Sprung bolt that locks a lever to a coupling body. Datum: the pocket's end face (z 0, positive outward) and open side (x 0, positive into the lever), in mm.

- The pocket is 6 wide, 11.75 deep and 28 long, open at both ends. From x 8 it widens to 8.5, but only below z -2.
- It hooks behind a fixed bar, x 4.2 to 8, whose underside slopes from z 3.2 at the inner edge to 6.3. In closing it must ride over the bar by itself, dry, at a friction of 0.5.
- A snag loads the hook with 420 N along x.
- A 2 mm pin crosses the pocket at x 4.5, z -20. A spring, 4 across and 15.5 long at rest, pushes from it with 7 N and must stay longer than 10.
- A wire coil, 6.9 wide and 2.3 thick, runs freely through the far end and pulls with up to 150 N.
- Salt air; 40,000 a year.

Nose, trough, slot and eye can all be formed in one flat piece, so I investment cast it to size in 316 stainless steel and tumble it. Cast faces need room, hence 0.25 mm of play a side round the 5.5 mm blade.

The nose is 3.5 mm thick and stands out 5.5 mm, which puts about 2 mm behind the bar, as the edges of both are rounded. Its bevel is 22°. A 45° bevel would jam at a friction of 0.41, and this one holds out to about 0.65. With 420 N at its tip, the filleted root sees about 140 MPa.

A collar, 8 mm wide and 24 mm long, keeps the blade in the pocket and stops it at rest. A slot round the cross pin ends the pull after 4 mm, with the spring still 11.5 mm long. The spring lies in a trough 15.7 mm long, whose ends hold it compressed until the pin is in.

The eye is 7.5 mm, with rounded mouths for the wire and 1.75 mm of metal round it.

CAD program (FreeCAD, mm):

```python
"""Latch plunger."""

from math import radians, tan

import FreeCAD as App
import Part
from FreeCAD import Vector

TIP = 0.2
EDGE = 0.5
CORNER = 0.8
BLEND = 1.5
PIVOT_X = 32.5
CATCH_X = 40
NOTCH_X = CATCH_X - PIVOT_X
BOX_X = -0.5
PLUNGER_W, PLUNGER_H = 5.5, 11.5
NOSE_L, NOSE_T, NOSE_ROOT = 5.5, 3.5, 2  # reaches 2 behind the catch bar
NOSE_ANGLE = 22
EYE_R, EYE_Z, TAIL_Z = 5.5, -33.5, -29
EYE_D = 7.5
STROKE, PLAY = 4, 0.25  # the plunger's travel, and its play a side
COLLAR_W, COLLAR_L, FLANGE_T = 8, 24, 2  # the collar runs in a T-slot and stops on the flange at its end
RETAINER_D, RETAINER_X, RETAINER_Z = 2, 4.5, -20  # grooved pin to ISO 8745, driven flush as the spring's seat
SPRING_L = 15.5
TROUGH_W, TROUGH_Y = 4.4, -0.9  # the spring's bed in one side of the plunger
TROUGH_L = SPRING_L + 0.2  # its ends hold the spring compressed until the pin's chamfer lifts it off the rear ledges
COLLAR_T = BOX_X + PLUNGER_H - NOTCH_X - PLAY
COLLAR_X, EYE_X = PLUNGER_H - COLLAR_T / 2, PLUNGER_H - EYE_R
SPRING_Z = RETAINER_Z + RETAINER_D / 2

slot_w = RETAINER_D + 2 * PLAY


def point(x, z):
    """Point on the blade's near side."""
    return Vector(x, -PLUNGER_W / 2, z)


def cross_edge(shape, x, z):
    """Edge that runs across the blade at x, z."""
    return next(e for e in shape.Edges if e.CenterOfMass.isEqual(Vector(x, 0, z), 1e-3))


def slot_face(a, b, width, normal):
    """Face of a slot with its end centres at a and b."""
    along = (b - a).normalize() * (width / 2)
    side = along.cross(normal)
    return Part.Face(Part.Wire([
        Part.Arc(a + side, a - along, a - side).toShape(),
        Part.LineSegment(a - side, b - side).toShape(),
        Part.Arc(b - side, b + along, b + side).toShape(),
        Part.LineSegment(b + side, a + side).toShape(),
    ]))


# the tail's slope runs towards the bottom of the eye and meets its circle on the way
tail_h = TAIL_Z - (EYE_Z - EYE_R)
t = 2 * EYE_R * tail_h / (EYE_X**2 + tail_h**2)
tail_end = (EYE_X * (1 - t), EYE_Z - EYE_R + tail_h * t)

# blade with bevelled nose and eye; its back is guided right up to the nose, so that it does not cock
nose_z = NOSE_L - NOSE_T * tan(radians(NOSE_ANGLE))
front = Part.makePolygon([
    point(PLUNGER_H, EYE_Z),
    point(PLUNGER_H, 0),
    point(NOSE_T, 0),
    point(NOSE_T, NOSE_L),
    point(0, nose_z),
    point(0, TAIL_Z),
    point(*tail_end),
])
tail = Part.Arc(point(*tail_end), point(EYE_X, EYE_Z - EYE_R), point(PLUNGER_H, EYE_Z)).toShape()
plunger = Part.Face(Part.Wire(front.Edges + [tail])).extrude(Vector(0, PLUNGER_W, 0))
plunger = plunger.makeFillet(CORNER, [cross_edge(plunger, 0, nose_z), cross_edge(plunger, 0, TAIL_Z)])
plunger = plunger.makeFillet(TIP, [cross_edge(plunger, NOSE_T, NOSE_L)])
plunger = plunger.makeFillet(NOSE_ROOT, [cross_edge(plunger, NOSE_T, 0)])
plunger = plunger.makeFillet(BLEND, [cross_edge(plunger, *tail_end)])

# the eye's mouths are rounded to lead the ends of the ring's wire in
plunger = plunger.cut(
    Part.makeCylinder(EYE_D / 2, 2 * PLUNGER_W, Vector(EYE_X, -PLUNGER_W, EYE_Z), Vector(0, 1, 0))
)
mouths = [
    e for e in plunger.Edges
    if isinstance(e.Curve, Part.Circle) and abs(e.Curve.Radius - EYE_D / 2) < 1e-3
]
plunger = plunger.makeFillet(EDGE, mouths)

# collar
collar = Part.makeBox(
    COLLAR_T, COLLAR_W, COLLAR_L,
    Vector(COLLAR_X - COLLAR_T / 2, -COLLAR_W / 2, -FLANGE_T - COLLAR_L),
)
collar = collar.makeFillet(
    EDGE, [e for e in collar.Edges if abs(e.tangentAt(e.FirstParameter).z) > 0.99]
)
plunger = plunger.fuse(collar).removeSplitter()

# the spring's trough, and the narrower slot whose end meets the retaining pin at full stroke
trough = slot_face(
    Vector(RETAINER_X, TROUGH_Y - PLUNGER_W, SPRING_Z + SPRING_L),
    Vector(RETAINER_X, TROUGH_Y, SPRING_Z + SPRING_L),
    TROUGH_W,
    Vector(0, 0, 1),
).extrude(Vector(0, 0, -TROUGH_L))
slot = slot_face(
    point(RETAINER_X, RETAINER_Z - PLAY),
    point(RETAINER_X, RETAINER_Z - PLAY + STROKE),
    slot_w,
    Vector(0, 1, 0),
).extrude(Vector(0, PLUNGER_W, 0))
plunger = plunger.cut(trough).cut(slot).removeSplitter()

result = plunger
Part.show(result)
```
